This is the pressure body of a right-angle high-vacuum valve, carrying two KF16 flanges to ISO 2861 at 90°, each face 40 mm from the other's axis. Measured along the axial port's axis from the side port's axis, a 22.8 mm plate with an O-ring 16 x 2 shuts toward the axial port at -8.6 mm and lifts 8 mm. A ring with a 25.9 mm spigot and a 33 mm flange closes the far end at +24 mm on an O-ring 26 x 1.5, and a 35.5 mm square actuator is held there by four M3 screws on a 29.5 mm square. The body sees 1e-8 mbar to 4 bar absolute, a 131 N closing force and 80 °C bakes. It must pass 4 l/s in molecular flow and carry a 14 x 20 mm label opposite the side port; 3,000 are needed a year.

Forging both stubs with the block leaves no weld in the vacuum wall, and 3,000 a year can carry a die. The dies part in the plane of both axes, so the sides have 3.5° draft.

Seat, 26 mm chamber and bonnet recess are turned in one chucking to keep the sealing faces parallel. The seat is a flat ring from 16 to 26 mm. The recess is 1.15 mm deep and squeezes the 1.5 mm ring by 23%.

The chamber leaves only 1.6 mm round the plate, so a milled relief, 16 mm long, widens it toward the side port and lets gas pass the open plate. The 17 mm bores leave 1.5 mm walls in the 20 mm tubes. The M3 holes go through the flange outside the chamber, so no thread opens into vacuum. A flat milled 14.5 mm from the axis takes the label and leaves 1.5 mm of wall.

The model, in build123d:

```python
"""Body."""

import math
from build123d import *

KF_D, KF_RIM, KF_TAPER, KF_REACH = 30, 3, 15, 40
KF_RECESS_D, KF_RECESS, PORT_D, RIM_EDGE = 17.2, 2.5, 17, 0.2
TUBE_D, ROOT_R = 20, 0.5
KF_BACK = KF_RIM + (KF_D - TUBE_D) / 2 * math.tan(math.radians(KF_TAPER))
CUBE, CUBE_AT, CUBE_R, BLEND_R = 29.5, -16, 3, 1
CUBE_RIDGE, RIDGE_R, CUBE_TOP, FORGE_DRAFT = 30.5, 10, 14.5, 3.5  # the forging's draft and parting ridge
FLANGE_W, CORNER_R, FLANGE_AT, MOUTH_AT, BOLT_PITCH = 35, 3, 19.4, 24, 29.5  # flange for four M3
CHAMBER_D, SEAT_AT, THROAT_D, THROAT_L = 26, -8.6, 16, 1
RELIEF_R, RELIEF_OFF, RELIEF_L = 7, 5.8, 16  # the chamber widens toward the side port
AXIAL_BORE, SIDE_BORE = KF_REACH + SEAT_AT - THROAT_L, 28.5  # the side bore stops short of the seal's track
MOUTH_SEAL_D, MOUTH_SEAL = 30, 1.15  # for an O-ring 26 x 1.5
BOLT_D = 3
CUT = Mode.SUBTRACT


def disc(d, z0, z1, mode=Mode.ADD):
    """A round step or bore from z0 to z1."""
    with Locations((0, 0, (z0 + z1) / 2)):
        Cylinder(d / 2, abs(z1 - z0), mode=mode)


def half_section(*points):
    with BuildSketch(Plane.XZ) as section:
        Polygon(*points, align=None)
    return section.sketch


def rim(part, d, z):
    """The round edge of that diameter at that height."""
    return [e for e in part.edges().filter_by(GeomType.CIRCLE) if abs(2 * e.radius - d) < 0.001 and abs(e.arc_center.Z - z) < 0.001]


PORTS = [Plane.XY.offset(-KF_REACH), Plane((KF_REACH, 0, 0), x_dir=(0, 0, 1), z_dir=(-1, 0, 0))]  # the body's two seal faces, z inward


def body_form():
    """The cube and its two tubes as forged. The dies part at y = 0."""
    with BuildPart() as form:
        with Locations((0, 0, CUBE_AT)):
            Box(CUBE_RIDGE, CUBE / 2, MOUTH_AT - CUBE_AT, align=(Align.CENTER, Align.MIN, Align.MIN))
        draft(form.faces().filter_by(Axis.Y, reverse=True).sort_by(Axis.Z)[:-1], Plane.ZX, FORGE_DRAFT)
        mirror(about=Plane.XZ)
        fillet([e for e in form.edges() if abs(e.center().Y) < 1 and e.center().Z < FLANGE_AT], RIDGE_R)
        fillet([e for e in form.edges() if abs(e.center().Y) > CUBE_R and e.center().Z < FLANGE_AT], CUBE_R)
        with Locations(*PORTS):
            disc(TUBE_D, KF_RIM, KF_REACH)
        fillet(form.edges(Select.NEW), BLEND_R)
    return form.part


slope = math.tan(math.radians(FORGE_DRAFT))
with BuildPart() as kf_flange:
    revolve(half_section((0, 0), (KF_D / 2, 0), (KF_D / 2, KF_RIM), (TUBE_D / 2, KF_BACK), (TUBE_D / 2, 2 * KF_BACK), (0, 2 * KF_BACK)))
    fillet(rim(kf_flange, TUBE_D, KF_BACK), ROOT_R)
    chamfer(rim(kf_flange, KF_D, 0), RIM_EDGE)
with BuildPart() as body:
    with BuildSketch(Plane.YZ):  # bolt flange; its back keeps the forging's draft
        Polygon((0, FLANGE_AT), (FLANGE_W / 2, FLANGE_AT + slope * FLANGE_W / 2), (FLANGE_W / 2, MOUTH_AT), (0, MOUTH_AT), align=None)
        mirror(about=Plane.YZ)
    extrude(amount=FLANGE_W / 2, both=True)
    fillet(body.edges().filter_by(Axis.Z), CORNER_R)
    add(body_form())
    for port, depth in zip(PORTS, (AXIAL_BORE, SIDE_BORE)):
        with Locations(port):
            add(kf_flange.part)
            disc(PORT_D, 0, depth, CUT)
            disc(KF_RECESS_D, 0, KF_RECESS, CUT)  # takes the KF16 centring ring
    disc(THROAT_D, SEAT_AT - THROAT_L, SEAT_AT, CUT)
    disc(CHAMBER_D, SEAT_AT, MOUTH_AT, CUT)
    with BuildSketch():  # leads the gas round the open plate
        with Locations((RELIEF_OFF, 0)):
            SlotCenterToCenter(2 * RELIEF_OFF, 2 * RELIEF_R, rotation=90)
    extrude(amount=RELIEF_L / 2, both=True, mode=CUT)
    disc(MOUTH_SEAL_D, MOUTH_AT - MOUTH_SEAL, MOUTH_AT, CUT)
    with GridLocations(BOLT_PITCH, BOLT_PITCH, 2, 2):
        disc(BOLT_D, FLANGE_AT, MOUTH_AT, CUT)
    with Locations((-CUBE_TOP, 0, FLANGE_AT)):  # the side opposite the side port is milled flat for the label
        Box(1, CUBE, FLANGE_AT - CUBE_AT, align=(Align.MAX, Align.CENTER, Align.MAX), mode=CUT)

result = body.part
```
